Inside the round muffler of a 347 kW diesel, exhaust gas must pass from the front chamber to the rear one through the middle chamber, and some of it should leak into the middle chamber on the way. Two cross walls, 3 mm thick and 500 mm apart between their middles, have 127.1 mm holes for this passage, centred 80 mm to the right of the muffler's axis; the muffler is 352 mm in bore, and each end chamber is 439 mm long. The passage also ties the two walls together before they go into the shell; it sees hot, pulsating gas, and 300 are needed a year.

A straight tube through both walls carries the gas and holds the walls at their distance. I saw it from 127 mm mild steel tube with a 2 mm wall, which can be welded to them.

At 760 mm it stands about 128 mm into each end chamber. That leaves 310 mm in front of its ends for the gas to turn.

The leak is spread over 28 holes of 20 mm: seven rings of four, 60 mm apart. Together they open 28 × 314 = 8,800 mm², about three quarters of the tube's bore. Many small jets enter the middle chamber more gently than one large one. Each ring removes only 80 mm of a circumference of 399 mm, so the tube stays a stiff tie.

The outermost holes end 58 mm short of the walls and leave plain tube at the welds.

The part in build123d (millimetres):

```python
"""Transfer tube."""

from build123d import *

TRANSFER_L = 760
TRANSFER_HOLE = 20
TRANSFER_X = range(-180, 181, 60)
EXHAUST_D = 127
EXHAUST_WALL = 2
ADD = Mode.ADD
CUT = Mode.SUBTRACT
ALONG = {"X": (1, 0, 0), "Y": (0, 1, 0), "Z": (0, 0, 1)}


def across(axis, at):
    return {"X": Plane.YZ.offset(at), "Y": Plane.XZ.offset(-at), "Z": Plane.XY.offset(at)}[axis]


def push(sketch, axis, start, end, mode=ADD):
    """Extrudes a section along an axis."""
    extrude(across(axis, min(start, end)) * sketch, amount=abs(end - start), dir=ALONG[axis], mode=mode)


def boss(axis, start, end, diameter, places=((0, 0),), bore=0, mode=ADD):
    with BuildSketch(mode=Mode.PRIVATE) as sketch:
        with Locations(*places):
            Circle(diameter / 2)
            if bore:
                Circle(bore / 2, mode=CUT)
    push(sketch.sketch, axis, start, end, mode)


def holes(axis, start, end, diameter, places=((0, 0),)):
    boss(axis, start, end, diameter, places, mode=CUT)


with BuildPart() as transfer:
    boss("X", -TRANSFER_L / 2, TRANSFER_L / 2, EXHAUST_D, bore=EXHAUST_D - 2 * EXHAUST_WALL)
    for axis in "YZ":
        holes(axis, -EXHAUST_D, EXHAUST_D, TRANSFER_HOLE, [(x, 0) for x in TRANSFER_X])

result = transfer.part
```
